Covers a gearmotor's gears and fixes it to a robot's side plate. Datum: output axis x = 0, motor toward +x, z outward.
- Sits on a 23 x 12.4 mm case at z 15.7, centred at x 5.3. Four 1.2 mm screws from below, at x -4.55 and 15.15, y ±4.55, end at z 19.7.
- Plate: inner face at z 18.3, window 23.5 x 12.8 mm, two M2 screws 28 mm apart.
- On x 0: a gear of 4.95 mm tip radius at z 17.05 to 18.05; the output gear, 4.9 mm, at z 20.85 to 25.0, with a 5 mm journal above that presses with 26 N at stall.
- On x 6: a gear of 5.04 mm at z 18.5 to 20.5, its nose ending at z 25.1; a 1.2 mm pin ending at z 26.6.
- The wheel's hub, 4.1 mm in radius, turns from z 27.0 outward.
- Gears visible; 12,000 a year.

This cover is both housing and bracket, so bearing and ears belong in one moulding. Translucent ABS shows the gears. The ears are 2.6 mm thick and end at z 18.3 against the plate; the body above them passes the window. Their screw holes are slit to the ends.

A 12.2 mm round boss gives the output gear nearly 0.2 mm round its tips, and a smaller boss covers the other axis. The output runs in a 5.1 mm bore. A collar hanging under the roof lengthens it to 1.35 mm, and also takes the gear's thrust. At stall, 26 / (5 x 1.35) gives 3.9 MPa.

The other pin needs more depth than the roof has, so a small pip stands over it, beside the wheel's hub. The hub clears the boss by 0.4 mm. The screws cut their own thread over 4 mm in 1.0 mm pilot holes. Two of the screw bosses are cut back to a radius of 5.15 mm round the output axis, to clear the lower gear. The cut runs on past that gear to z 20.3, where the round boss's inside begins with a radius of 5.1 mm. If it ended at z 18.5, the screw bosses would stand up to 0.13 mm in the way of the core that forms this inside, and the part would catch in its mould. With its draft the cut is still 5.11 mm at z 20.3, and it leaves about 0.8 mm of wall beside the pilot holes.

The part in CadQuery (millimetres):

```python
"""Gear cover."""

import cadquery as cq

SERVO_PITCH = 28  # screw holes of a 9 g micro servo
M2_CLEAR = 2.2
DRAFT = 0.5
CASE_L, CASE_W, CASE_R, CASE_X, WALL = 23, 12.4, 1.2, 5.3, 1
UPPER_SEAM = 15.7
EAR_TOP = 18.3
COVER_TOP = 22.5
BOSS_TOP = 26.6
EAR_SPAN, EAR_W, EAR_SLIT, EAR_R = 32.3, 11.8, 1.1, 0.6
BOSS_D, SMALL_BOSS_D = 12.2, 6.4
COVER_ROOF, BOSS_ROOF = 21.3, 25.4
COLLAR_D, COLLAR_Z, PIP_TOP = 7, 25.1, 27.3  # a collar under the roof lengthens the output's bearing, a pip on it the idler pin's seat
BOSS_GROOVE, BOSS_GROOVE_DEEP = (3.6, 5.1), 0.2  # behind the wheel
CASE_SCREW_PITCH = (19.7, 9.1)
COVER_BOSS_R = 1.42
CASE_SCREW_PILOT = 1
PILOT_END = 21.3
PIN_D, PIN_L, PIN_BOSS_D = 1.2, 13, 3.2
IDLER_PIN_Z = 13.6
PIN_ROOF = 25.2
PIN_GUIDE_D = PIN_D + 0.02
END_PLAY = 0.2  # at the free ends of motor and pins
BOSS_RELIEF_R = 5.15
LEAD_IN, ROOT_R = 0.3, 0.3  # chamfer of seats, radius of moulded inside corners
MESHES = [(0.2, 9, 47), (0.25, 10, 38), (0.35, 7, 28), (0.4, 7, 23)]
IDLER_X = MESHES[3][0] * sum(MESHES[3][1:]) / 2
JOURNAL_BORE = 5.1


def level(z, x=0):
    return cq.Workplane("XY", origin=(x, 0, z))


def facing_down(z, x=0):
    return cq.Workplane(cq.Plane((x, 0, z), (1, 0, 0), (0, 0, -1)))


CASE_SCREWS = [(CASE_X + i * CASE_SCREW_PITCH[0] / 2, j * CASE_SCREW_PITCH[1] / 2) for i in (-1, 1) for j in (-1, 1)]


def room_sketch(boss_r):
    """The inside of the case between its walls and corner bosses."""
    return (
        cq.Sketch()
        .push([(CASE_X, 0)])
        .rect(CASE_L - 2 * WALL, CASE_W - 2 * WALL)
        .reset()
        .push(CASE_SCREWS)
        .circle(boss_r, mode="s")
        .reset()
        .clean()
        .vertices()
        .fillet(2 * ROOT_R)
        .reset()
    )


def boss_sketch(inset=0):
    """The round boss over the output gear and the small one over the idler pin."""
    return (
        cq.Sketch()
        .circle(BOSS_D / 2 - inset)
        .push([(IDLER_X, 0)])
        .circle(SMALL_BOSS_D / 2 - inset)
        .reset()
        .clean()
        .vertices("<X")
        .fillet(ROOT_R)
        .reset()
    )


def hollow(sketch, z, depth):
    """A room that narrows from its mouth by the draft, with a rounded floor."""
    return level(z).placeSketch(sketch).extrude(depth, taper=DRAFT).faces(">Z").edges().fillet(ROOT_R)


def gear_cover_room():
    room = hollow(room_sketch(COVER_BOSS_R), UPPER_SEAM, COVER_ROOF - UPPER_SEAM)
    room = room.union(hollow(boss_sketch(WALL), COVER_ROOF - WALL, BOSS_ROOF - COVER_ROOF + WALL))
    # Two screw bosses are cut back for the lower gear, and on up to the round boss's room, so that its core draws out past them
    room = room.union(level(UPPER_SEAM).circle(BOSS_RELIEF_R).extrude(COVER_ROOF - WALL - UPPER_SEAM, taper=DRAFT))
    room = room.union(
        level(UPPER_SEAM).pushPoints(CASE_SCREWS).circle(CASE_SCREW_PILOT / 2).extrude(PILOT_END - UPPER_SEAM)
    )
    # The collar and the pad that hang from the roof are the thrust faces of the output gear and the third gear
    for x, d, z in ((0, COLLAR_D, COLLAR_Z), (IDLER_X, PIN_BOSS_D, PIN_ROOF)):
        room = room.cut(
            cq.Workplane(obj=cq.Solid.makeCone(d / 2, d / 2 + BOSS_ROOF - z, BOSS_ROOF - z, cq.Vector(x, 0, z)))
        )
    return room


room = gear_cover_room()
case_outline = cq.Sketch().rect(CASE_L, CASE_W).vertices().fillet(CASE_R).reset()
cover = level(UPPER_SEAM, CASE_X).placeSketch(case_outline).extrude(COVER_TOP - UPPER_SEAM, taper=DRAFT)
cover = cover.union(level(COVER_TOP).placeSketch(boss_sketch()).extrude(BOSS_TOP - COVER_TOP, taper=DRAFT))

# Two ears, each with a screw hole that is slit to the end
ear_outline = (
    cq.Sketch()
    .rect(EAR_SPAN, EAR_W)
    .vertices()
    .fillet(EAR_R)
    .reset()
    .push([(-SERVO_PITCH / 2, 0), (SERVO_PITCH / 2, 0)])
    .circle(M2_CLEAR / 2, mode="s")
    .reset()
    .push([(-EAR_SPAN / 2, 0), (EAR_SPAN / 2, 0)])
    .rect(EAR_SPAN - SERVO_PITCH, EAR_SLIT, mode="s")
    .reset()
    .clean()
)
cover = cover.union(level(UPPER_SEAM, CASE_X).placeSketch(ear_outline).extrude(EAR_TOP - UPPER_SEAM, taper=DRAFT))
cover = cover.cut(room)
cover = cover.cut(
    level(BOSS_TOP - BOSS_GROOVE_DEEP).circle(BOSS_GROOVE[1]).circle(BOSS_GROOVE[0]).extrude(BOSS_GROOVE_DEEP)
)

# The output's bearing, and the idler pin's upper seat under its pip
cover = cover.copyWorkplane(facing_down(COLLAR_Z)).cskHole(
    JOURNAL_BORE, JOURNAL_BORE + LEAD_IN, 90, BOSS_TOP - COLLAR_Z
)
cover = cover.union(
    facing_down(PIP_TOP, IDLER_X)
    .circle(PIN_BOSS_D / 2 - LEAD_IN)
    .extrude(PIP_TOP - BOSS_TOP + BOSS_GROOVE_DEEP, taper=-10)
)
cover = cover.copyWorkplane(facing_down(PIN_ROOF, IDLER_X)).cskHole(
    PIN_GUIDE_D, PIN_GUIDE_D + LEAD_IN, 60, IDLER_PIN_Z + PIN_L + END_PLAY - PIN_ROOF
)

result = cover
```
